Three bearing wells and a motor drive the tray of an orbital shaker. This part lies on the thin bottom panel, holds them in position and passes their load to four feet. Datum: middle of the panel's upper face; x right, y back.

- Wells: 38 mm across, at (0, 40) and (±70, −50). Each has three M4 threads on a 30 mm circle, one towards the back, for screws from below. The wells must shift slightly before tightening.
- Each well has a 22 mm bearing flush with its lower end, open below. A shaft with a 12 mm clip projects 2.5 mm further.
- Motor: 50 mm across at (0, −63), adjustable ±3 mm in y, reaching down to 1 mm above the panel. Its bracket takes M4 screws at (±39, −48) and (±39, −78).
- Feet: M4 screws at (±126, −92) and (±126, 122).
- Room: x ±134.5, y ±137.5.
- Load: 11 kg × 9.8 = 108 N down; 36 N sideways, turning at 300 rpm.
- Make 1,500 yearly, as light as practical.

A flat plate can hold all the wells at one level, so I use 4 mm S235 steel, laser cut, with the screw holes drilled in a jig. Zinc plating protects it.

The thickness hides the shafts' ends: they project 2.5 mm below the wells and stay 1.5 mm above the panel. It also gives the feet and bracket screws more than five turns of M4 thread, where a thin panel would give hardly any.

Each shaft has an 18 mm opening. It passes the 12 mm clip, yet leaves a 2 mm ledge under the bearing's outer ring. The well screws have 4.5 mm holes, so a well can move 0.25 mm each way before it is tightened.

The motor hangs in a 56 mm wide cut-out, open to the front, with 3 mm at each side and room for its adjustment.

Four arms run out to the feet. The plate weighs about 0.9 kg; a full 266 × 232 mm rectangle would weigh 1.9 kg.

CAD program (build123d, mm):

```python
"""Drive base."""

import math
from build123d import *

M4_CLEAR = 4.5
FEET = [(x, y) for x in (-126, 126) for y in (-92, 122)]
CRANKS = [(0, 40), (-70, -50), (70, -50)]  # the driven one first
BASE_T = 4
BASE_HALF = [(50, -92), (112, -102), (133, -102), (133, -82), (92, -72), (92, -32), (50, 32), (133, 112), (133, 130), (112, 130), (25, 68)]
CUP_EYE = 18
WELL_PCD = 30
HOUSING_PCD = 32
CENTRES = 103  # from the motor to the shaft that it drives by a belt
MOTOR_D = 50
BRACKET_SPAN = 56
BRACKET_SLIDE = 6
BRACKET_SCREWS = [(x, y) for x in (-39, 39) for y in (-15, 15)]
MOTOR_AT = (CRANKS[0][0], CRANKS[0][1] - CENTRES)


def circle_of(pcd, count, start=90):
    return [(pcd / 2 * math.cos(a), pcd / 2 * math.sin(a)) for a in (math.radians(start + 360 * k / count) for k in range(count))]


WELL_SCREWS = circle_of(WELL_PCD, 3)
HOUSING_SCREWS = circle_of(HOUSING_PCD, 3)
AT_WELLS, AT_HOUSINGS = ([(x + u, y + v) for x, y in CRANKS for u, v in screws] for screws in (WELL_SCREWS, HOUSING_SCREWS))
AT_BRACKET = [(MOTOR_AT[0] + x, MOTOR_AT[1] + y) for x, y in BRACKET_SCREWS]


def base_blank():
    """Its arms carry the drive's weight straight to the feet."""
    with BuildSketch() as blank:
        Polygon(*BASE_HALF, *[(-x, y) for x, y in reversed(BASE_HALF)], align=None)
        fillet(blank.vertices(), 7)
        with Locations((MOTOR_AT[0], MOTOR_AT[1] + BRACKET_SLIDE / 2 - MOTOR_D / 2)):
            SlotCenterToCenter(MOTOR_D, BRACKET_SPAN, rotation=90, mode=Mode.SUBTRACT)
        with Locations(*CRANKS):
            Circle(CUP_EYE / 2, mode=Mode.SUBTRACT)
    return blank.sketch


with BuildPart() as base:
    extrude(base_blank(), BASE_T)
    with Locations(*AT_WELLS):
        Hole(M4_CLEAR / 2)
    with Locations(*FEET, *AT_BRACKET):
        Hole(4 / 2)  # M4

result = base.part
```
